Please design the link between a small humanoid's two shoulder servos, 20 a year.

The pitch servo's horn stands on the torso wall and faces outward. Its face is 1.5 mm off the wall. As the arm swings, the link must pass an M2.5 pan-head screw of the chest cover, 28.4 mm from the pitch axis, whose 5 mm head ends 1.6 mm beyond the horn's face. The roll servo lies beyond it, its axis square to the pitch axis and crossing it. That axis should be no more than 24 mm from the pitch horn's face, to keep the robot narrow.

The roll servo has a horn on one end and an idler on the other, with outer faces 40 mm apart. All horns are 20 mm across, with eight M2 threads on a 15 mm circle and a centre screw to be reached. On the side toward the pitch horn, the roll servo's case sweeps a 17 mm radius round its own axis; its tail points down or outward.

Each servo stalls at 4 N m. The robot pushes itself off the floor with its arms, and falls on them.

A U with its web on the pitch horn and its cheeks on the roll servo's ends holds the roll axis at both sides. It is folded from 5052-H32.

The web carries the roll torque as twist. At 2.5 mm thick and 28.5 mm deep, a stall gives 4000 / (28.5 × 2.5² / 3) = 67 MPa. Sheet of 1.5 mm would reach 187 MPa, past the shear yield of about 110.

The reach follows from a stack: 17 mm of sweep, 1.6 mm of screw head and 2.5 mm of web make 21.1 mm. I set the roll axis 21.5 mm from the horn's face, which leaves 0.4 mm.

The cheeks are 40.3 mm apart, so the servo slides in with 0.3 mm of play. Each has a 7 mm window for the centre screw and uses six of the horn's eight threads. The web uses all eight.

The cover's screw sets the web's upper edge, 15.5 mm above the axis. At 0.8 mm beyond the horn's face the web's upper corners sweep √(15.5² + 20.4²) = 25.6 mm round the pitch axis, and the screw's head, still 4.8 mm across there, reaches in to 28.4 − 2.4 = 26.0 mm. That leaves 0.4 mm. With the edge at 16.5 mm the corners would sweep 26.2 mm and strike the head.

CAD program (CadQuery, mm):

```python
"""Shoulder yoke. Origin on the roll axis, midway between the cheeks; x down the arm, y outward, the pitch horn's face at y = -21.5."""

from math import acos, atan2, cos, hypot, radians, sin
import cadquery as cq

STOUT = 2.5
M2_CLEAR = 2.2
FORK_PLAY = 0.3  # every fork is that much wider than what slides into it, chamfer first; the idler floats out to its cheek
SMALL_HORN_D = 20
SMALL_HORN_FACE = 20
SMALL_RING = 15
SMALL_WINDOW = 7
SMALL_HORN_FORK = 2 * SMALL_HORN_FACE + FORK_PLAY
SHOULDER_REACH = 21.5
SHOULDER_BASE = (-15.5, 13)  # the web's upper and lower edge; the upper corners swing past the chest cover's screw


def touch(x, y, radius, side):
    """Where a line from (x, y) touches a circle round the origin; side 1 is anticlockwise of the point, -1 clockwise."""
    angle = atan2(y, x) + side * acos(radius / hypot(x, y))
    return radius * cos(angle), radius * sin(angle)


def fork(cheek, inside, reach, sheet):
    """A U of sheet: two cheeks of that outline, inside apart along z, and the web's outer face at y = -reach."""
    far = 200
    outer = (
        cq.Workplane("XY", origin=(0, -reach, 0))
        .box(far, far, inside + 2 * sheet, centered=(True, False, True))
        .edges("|X and <Y")
        .fillet(2 * sheet)
    )
    inner = (
        cq.Workplane("XY", origin=(0, sheet - reach, 0))
        .box(2 * far, 2 * far, inside, centered=(True, False, True))
        .edges("|X and <Y")
        .fillet(sheet)
    )
    return outer.cut(inner).intersect(cheek.extrude(inside, both=True))


def ring(diameter, count=8, turn=0):
    return [(diameter / 2 * cos(a), diameter / 2 * sin(a)) for a in (radians(turn + k * 360 / count) for k in range(count))]


SHOULDER_SCREWS = [(x, y) for x, y in ring(SMALL_RING) if abs(x) > 1]  # six of the horn's eight

(top, bottom), straight = SHOULDER_BASE, 2 * STOUT + 1 - SHOULDER_REACH
rim = SMALL_HORN_D / 2 + 1
cheek = (
    cq.Workplane("XY")
    .moveTo(top, -SHOULDER_REACH)
    .lineTo(bottom, -SHOULDER_REACH)
    .lineTo(bottom, straight)
    .lineTo(*touch(bottom, straight, rim, 1))
    .threePointArc((0, rim), touch(top, straight, rim, -1))
    .lineTo(top, straight)
    .close()
)

result = (
    fork(cheek, SMALL_HORN_FORK, SHOULDER_REACH, STOUT)
    # the horn's and the idler's holes, through both cheeks
    .copyWorkplane(cq.Workplane("XY", origin=(0, 0, SMALL_HORN_FORK / 2 + STOUT)))
    .pushPoints(SHOULDER_SCREWS)
    .hole(M2_CLEAR)
    .pushPoints([(0, 0)])
    .hole(SMALL_WINDOW)
    # the pitch horn's holes, through the web
    .copyWorkplane(cq.Workplane("XZ", origin=(0, -SHOULDER_REACH, 0)))
    .pushPoints(ring(SMALL_RING))
    .hole(M2_CLEAR, STOUT)
    .pushPoints([(0, 0)])
    .hole(SMALL_WINDOW, STOUT)
)
```
